- Pushes a row of blocks along a shelf. Datum: the shelf, straight below the cylinder's axis.
- Cylinder: 1.7 kN, 500 mm stroke, axis 115 mm up; M10 thread in its 20 mm rod.
- Blocks lie against a fixed anvil whose face is 14 mm left of the datum. They are up to 90 mm wide and 90 mm high, and the push must reach past their middle.
- The anvil is 25 mm thick and 96 mm high. Behind it runs a guided slide, which must keep this part from tilting: its end face lies 69 to 89 mm left, with M8 threads 79 mm left, 80 and 128 mm up.
- Side clamps close to 16 mm right of the datum; their undersides are 22 mm up.
- 60 a year.

Everything this part must avoid can be drawn in one plane, so it is a single profile laser-cut from 20 mm S235, drilled in a jig and zinc plated.

- **Body:** 24 mm wide, centred under the rod, so it passes the closed side clamps with 4 mm to spare.
- **Toe:** from 3 to 19 mm above the shelf and 46 mm to the right. It slips 3 mm under the side clamps and passes the middle of a 90 mm block, which lies at 31 mm.
- **Arm:** from 100 to 140 mm up, crossing the anvil with 4 mm of air, then dropping to 68 mm to meet both slide screws.

All the force at the toe bends the body, at the arm's underside, with 1,683 N x 89 mm = 150 N m, and 150,000 / (24 x 20² / 6) = 94 MPa. Twist from the toe's tip raises that to about 115 MPa, about half of the 225 MPa at which S235 of this thickness yields.

The part in OpenSCAD (millimetres):

```openscad
// End pusher. From the datum on the shelf, x points right and y up; z is the thickness. It arches over the side anvil to its slide; its toe reaches past the middle of the widest
// workpiece, and passes under the side pushers.

$fn = 96;
eps = 0.01;

CLEAR_8 = 9;
CLEAR_10 = 11;
GUIDE_HIGH = 30;
FIXTURE_T = 25;
CLAMP_Z = 115;
ANVIL_X = 14;
END_PUSHER_W = 24;
END_PUSHER_T = 20;
END_PUSHER_Z = [3, 140];
TOE = [46, 19];
ARCH_Z = [68, 100];
SLIDE_T = 20;
SLIDE_SCREWS_Z = [80, 128];
SLIDE_X = ANVIL_X + FIXTURE_T + GUIDE_HIGH;
FILLET = 4;

module drill(points, d) {
    for (p = points)
        translate([p[0], p[1], -eps])
            cylinder(d = d, h = END_PUSHER_T + 2 * eps);
}

// Rounds every corner of an outline, outer and inner.
module rounded(r) {
    offset(r = -r) offset(delta = r)
        offset(r = r) offset(delta = -r)
            children();
}

half = END_PUSHER_W / 2;
low = END_PUSHER_Z[0];
top = END_PUSHER_Z[1];
toe = TOE[0];
toe_top = TOE[1];
foot = ARCH_Z[0];
arch = ARCH_Z[1];
back = -SLIDE_X - SLIDE_T;

difference() {
    linear_extrude(END_PUSHER_T)
        rounded(FILLET)
            polygon([
                [-half, low], [toe, low], [toe, toe_top], [half, toe_top], [half, top],
                [back, top], [back, foot], [-SLIDE_X, foot], [-SLIDE_X, arch], [-half, arch]
            ]);
    drill([[0, CLAMP_Z]], CLEAR_10);
    drill([for (z = SLIDE_SCREWS_Z) [back + SLIDE_T / 2, z]], CLEAR_8);
}
```
